Noodles stick in the grooves of a cutting roller; this part lifts them out along its whole length.

- Datum: the roller's axis; "inward" is toward its mate, 16.5 mm away.
- Roller: ridges 17.5 mm in diameter, groove floors 11.5 mm. Twelve grooves, 6.2 mm wide at 12 mm pitch; the outermost at one end is open to the roller's end and about 8 mm wide. It floats 0.05 mm endways.
- Noodles leave downward between the two rollers.
- End plates: 150 mm apart, 1 mm thick. Each has two slots, 3.7 x 1 mm: one upright, 3.8 mm inward and 11.3 mm below the axis; one level, 2.2 mm outward and 14.5 mm below.
- Load: soft dough only.
- Food contact, brushed and never washed, so no coating that could wear off at the tips.
- 200,000 a year.

Bare stainless 430 needs no coating. The comb is 0.8 mm strip, notched and folded in a progressive die, bevelled at the tips and polished.

Twelve teeth reach up into the grooves. Each is 5.6 mm wide, 0.3 mm clear on both sides; only the tooth in the open end groove has about 2 mm on its outer side. The comb can shift 0.15 mm between the plates and the roller 0.05 mm, so they don't rub. The tips are bevelled at 45 degrees to a 0.1 mm land and lie about 0.2 mm off the groove's floor, so a strand is lifted and can't slip underneath.

The teeth are 5 mm long. Below them the solid web starts 9.9 mm from the axis, clear of the ridges at 8.75 mm. The web ends 10.2 mm below the tips and a flange turns 8.2 mm outward, away from the falling noodles; this angle keeps the long strip straight.

Two pointed tabs at each end, one on the web and one on the flange, fix its place and angle without screws.

The part in CadQuery (millimetres):

```python
"""Wide comb.

x runs along the roller, y down from the tips of the teeth, z outward.
The origin is 4.3 mm below the roller's axis and 3.8 mm inward.
"""

import cadquery as cq

SPAN = 150
HALF = SPAN / 2
SIDES = (1, -1)  # right, left
GUARD_L = SPAN - 0.3
TAB_TAPER = 0.9
TAB_END = HALF + 2.2
CUT_WIDTH = 144
WIDE = 6
COMB_T = 0.8
COMB_H = 10.2
COMB_FLANGE = 8.2
COMB_TAB = 3.5
TOOTH_L, TOOTH_PLAY, TOOTH_LAND = 5, 0.4, 0.1
COMB_TAB_Y, COMB_TAB_Z = 0.69 * COMB_H, 0.73 * COMB_FLANGE


def make_guard():
    """A folded strip with pointed tabs at both ends."""
    t = COMB_T / 2
    bend = COMB_T + t  # radius of the centre line
    strip = (
        cq.Workplane("YZ")
        .moveTo(0, -t)
        .lineTo(COMB_H - bend, -t)
        .tangentArcPoint((COMB_H + t, bend), relative=False)
        .lineTo(COMB_H + t, COMB_FLANGE)
        .lineTo(COMB_H - t, COMB_FLANGE)
        .lineTo(COMB_H - t, bend)
        .tangentArcPoint((COMB_H - bend, t), relative=False)
        .lineTo(0, t)
        .close()
        .extrude(GUARD_L / 2, both=True)
    )
    flat_tabs = (
        cq.Workplane("XY")
        .box(2 * TAB_END, COMB_TAB, COMB_T)
        .edges("|Z")
        .chamfer(TAB_TAPER)
        .translate((0, COMB_TAB_Y, 0))
    )
    upright_tabs = (
        cq.Workplane("XY")
        .box(2 * TAB_END, COMB_T, COMB_TAB)
        .edges("|Y")
        .chamfer(TAB_TAPER)
        .translate((0, COMB_H, COMB_TAB_Z))
    )
    return strip.union(flat_tabs).union(upright_tabs)


def groove_places(band, driver):
    """The middles of a cutter's grooves; its mate has ridges there."""
    first = (band - CUT_WIDTH) / 2
    return [(first + 2 * band * k) * (1 if driver else -1) for k in range(CUT_WIDTH // band // 2)]


def comb_gaps(band):
    """The (from, to) along x of what is notched out between a comb's teeth, and beyond the last ones."""
    sides = [x + s * (band - TOOTH_PLAY) / 2 for x in groove_places(band, False) for s in SIDES]
    edges = sorted([-TAB_END, *sides, TAB_END])
    return list(zip(edges[::2], edges[1::2]))


def make_comb(band):
    """A folded angle. The tips of its teeth, at y = 0, are bevelled to lie along the floors of the grooves."""
    comb = make_guard().faces("<Y").edges(">Z").chamfer(COMB_T - TOOTH_LAND)
    for start, end in comb_gaps(band):
        notch = (
            cq.Workplane("XY")
            .box(end - start, TOOTH_L, 2 * COMB_T, centered=(False, False, True))
            .translate((start, 0, 0))
        )
        comb = comb.cut(notch)
    return comb


result = make_comb(WIDE)
```
